A servo motor is bolted to its machine by this piece, which also carries the front bearing. Heights are from the mounting face, forward positive.

- Machine side, DIN 42948: 70 square, spigot 60 j6 and 2.4 to 2.5 high, four holes for M5 on a 75 circle at 45°.
- Motor body: joint face at -9, bore 60, sealed to IP65. A 3 mm dowel stands 4 proud of it on a 70 circle at 300°.
- Four M4 screws on that circle, at 60, 150, 240 and 330°, pull the body on; their heads stay below the mounting face.
- Bearing 12 x 32 x 10, rear face at -17. It slides 0.5 rearwards, must not creep round, and stays in the flange during handling. A wave spring, 31.6 across and 1.6 high when fitted, pushes it rearwards with 50 N.
- A press tube reaches the bearing's 18.4 inner ring from the front. A 12 x 24 shaft seal may be added.
- Bearing load: 613 N.
- The winding begins at -22.
- 3,000 a year.

Spigot and bearing seat must share one axis, and the shape between them is mostly hollow. It is therefore gravity die-cast in A356, tempered to T6 and then turned on both sides.

The seat is 32.01 across, so the bearing slides. A circlip groove leaves it 0.5 of travel. An O-ring in a groove 34.6 across is squeezed 13 % and stops the ring creeping. In front, a shoulder at -5.4 backs the wave spring. The 24 recess before it passes the press tube and takes the seal.

Behind the spigot the metal is cored out to a web 3.95 thick, with six ribs between bearing hub and pilot. The hub ends at -21.5, just short of the winding. The pilot is 59.96 across and 5 long, with a groove that squeezes a 1.5 O-ring by 0.3.

The tie screws' wells are 5 deep for heads 4 high. The dowel's hole is 3.03, a sliding fit.

CAD program (CadQuery, mm):

```python
"""Front flange."""

import math
import cadquery as cq

FRAME = 70
CORNER = 7
FLANGE_T = 9
DRAFT = 1
CORE_DRAFT = 2
CAST_R = 1.5
LEAD_IN = 0.5
PILOT_L = 5
PILOT_PLAY = 0.04
FRONT_BORE = 60
SEAL_DEPTH = 1.2
SEAL_W = 2
SEAL_AT = 2.4  # from the joint face to the middle of the groove
TIE_CIRCLE, TIE_ANGLE = 70, 60  # four tie screws
TIE_HOLE, TIE_WELL, TIE_SINK = 4.5, 7.5, 5
DOWEL_ANGLE = -60
DOWEL_SLIP = 3.03
DOWEL_DEPTH = 5.5
POINT = 118
SPIGOT_D, SPIGOT_H = 60, 2.45  # j6, and 2.4 to 2.5 high
MOUNT_CIRCLE, MOUNT_HOLE = 75, 5.5
RECESS_D = 24  # takes the optional 12 x 24 shaft seal
HUB_D, HUB_END = 39, -21.5
WEB_INNER, WEB_OUTER, WEB_FLOOR, RIBS, RIB_T = 40, 54, -1.5, 6, 2.5
FRONT_BEARING = (12, 32, 10, 18.4)
FRONT_BEARING_AT = -17
SEAT_PLAY = 0.01
CREEP_GROOVE = 34.6  # its greased O-ring, squeezed 13 %, keeps the sliding front bearing from creeping round in its seat
WAVE_HIGH = 1.6
CLIP_SLOT = 1.3
FRONT_CLIP = (33.7, 5.4, 3.2, 2.5, 6.6)
FLOAT = 0.5  # the front bearing's room to slide, for the lengths' tolerances and the housing's growth


def tan(angle):
    return math.tan(math.radians(angle))


def polar(radius, angle):
    return radius * math.cos(math.radians(angle)), radius * math.sin(math.radians(angle))


def circle_of(diameter, count, first=0):
    return [polar(diameter / 2, first + 360 * k / count) for k in range(count)]


TIES = circle_of(TIE_CIRCLE, 4, TIE_ANGLE)
MOUNTS = circle_of(MOUNT_CIRCLE, 4, 45)
DOWEL = polar(TIE_CIRCLE / 2, DOWEL_ANGLE)  # on the tie screws' circle


def section(*corners):
    """Half a section to revolve about z: corners (diameter, z)."""
    return cq.Workplane("XZ").polyline([(d / 2, z) for d, z in corners]).close()


def dowel_hole(d):
    """A drilled hole that goes down from z = 0, chamfered, and ends in the drill's point."""
    return section(
        (0, 0), (d + 0.6, 0), (d, -0.3), (d, -DOWEL_DEPTH), (0, -DOWEL_DEPTH - d / 2 / tan(POINT / 2))
    ).revolve()


def pilot(bore, face, way):
    """Corners of a pilot with its O-ring groove, from the joint face to the tip."""
    d, root = bore - PILOT_PLAY, bore - 2 * SEAL_DEPTH
    near, far = SEAL_AT - SEAL_W / 2, SEAL_AT + SEAL_W / 2
    steps = [(d, 0), (d, near), (root, near), (root, far), (d, far), (d, PILOT_L - LEAD_IN), (d - 2 * LEAD_IN, PILOT_L)]
    return [(across, face + way * along) for across, along in steps]


FRONT_SEAT = FRONT_BEARING[1] + SEAT_PLAY
WAVE_SEAT = FRONT_BEARING_AT + FRONT_BEARING[2] + WAVE_HIGH  # station
FRONT_CLIP_AT = FRONT_BEARING_AT - FLOAT - CLIP_SLOT  # station of the groove's rear flank
CREEP_AT = FRONT_BEARING_AT + FRONT_BEARING[2] / 2  # station
FLANGE_BORE = [(FRONT_SEAT + 2 * LEAD_IN, HUB_END), (FRONT_SEAT, HUB_END + LEAD_IN), (FRONT_SEAT, WAVE_SEAT), (RECESS_D, WAVE_SEAT)]
FLANGE_RECESS = [(RECESS_D + 2 * LEAD_IN, SPIGOT_H), (RECESS_D, SPIGOT_H - LEAD_IN)]
SPIGOT = [(SPIGOT_D, 0), (SPIGOT_D, SPIGOT_H - LEAD_IN), (SPIGOT_D - 2 * LEAD_IN, SPIGOT_H)]

tip = -FLANGE_T - PILOT_L

# Drafted square plate
plate = (
    cq.Workplane("XY", origin=(0, 0, -FLANGE_T))
    .placeSketch(cq.Sketch().rect(FRAME, FRAME).vertices().fillet(CORNER))
    .extrude(FLANGE_T, taper=DRAFT)
)

# Spigot, pilot and drafted bearing hub
core = section(
    (0, SPIGOT_H),
    *SPIGOT[::-1],
    *pilot(FRONT_BORE, -FLANGE_T, -1),
    (HUB_D, tip),
    (HUB_D - 2 * (tip - HUB_END) * tan(CORE_DRAFT), HUB_END),
    (0, HUB_END),
).revolve()

# Ribbed web between the bearing hub and the pilot
web = (
    cq.Sketch()
    .circle(WEB_OUTER / 2)
    .circle(WEB_INNER / 2, mode="s")
    .parray(WEB_OUTER / 2, 0, 360, RIBS)
    .rect(WEB_OUTER / 2, RIB_T, mode="s")
    .reset()
    .vertices()
    .fillet(2.5)
)
bays = (
    cq.Workplane("XY", origin=(0, 0, tip))
    .placeSketch(web)
    .extrude(WEB_FLOOR - tip, taper=CORE_DRAFT)
    .faces(">Z")
    .edges()
    .fillet(CAST_R)
)

# Bearing seat and seal recess, with the clip's and the O-ring's grooves
bore = section((0, HUB_END), *FLANGE_BORE, *FLANGE_RECESS[::-1], (0, SPIGOT_H)).revolve()
clip_groove = cq.Workplane("XY", origin=(0, 0, FRONT_CLIP_AT)).circle(FRONT_CLIP[0] / 2).extrude(CLIP_SLOT)
creep_groove = cq.Workplane("XY", origin=(0, 0, CREEP_AT)).circle(CREEP_GROOVE / 2).extrude(SEAL_W / 2, both=True)

flange = (
    plate.union(core)
    .cut(bays)
    .cut(bore)
    .cut(clip_groove)
    .cut(creep_groove)
    .copyWorkplane(cq.Workplane("XY"))
    .pushPoints(MOUNTS)
    .hole(MOUNT_HOLE)
    .pushPoints(TIES)
    .cboreHole(TIE_HOLE, TIE_WELL, TIE_SINK)
    .cut(dowel_hole(DOWEL_SLIP).rotate((0, 0, 0), (1, 0, 0), 180).translate((*DOWEL, -FLANGE_T)))
)

result = flange
```
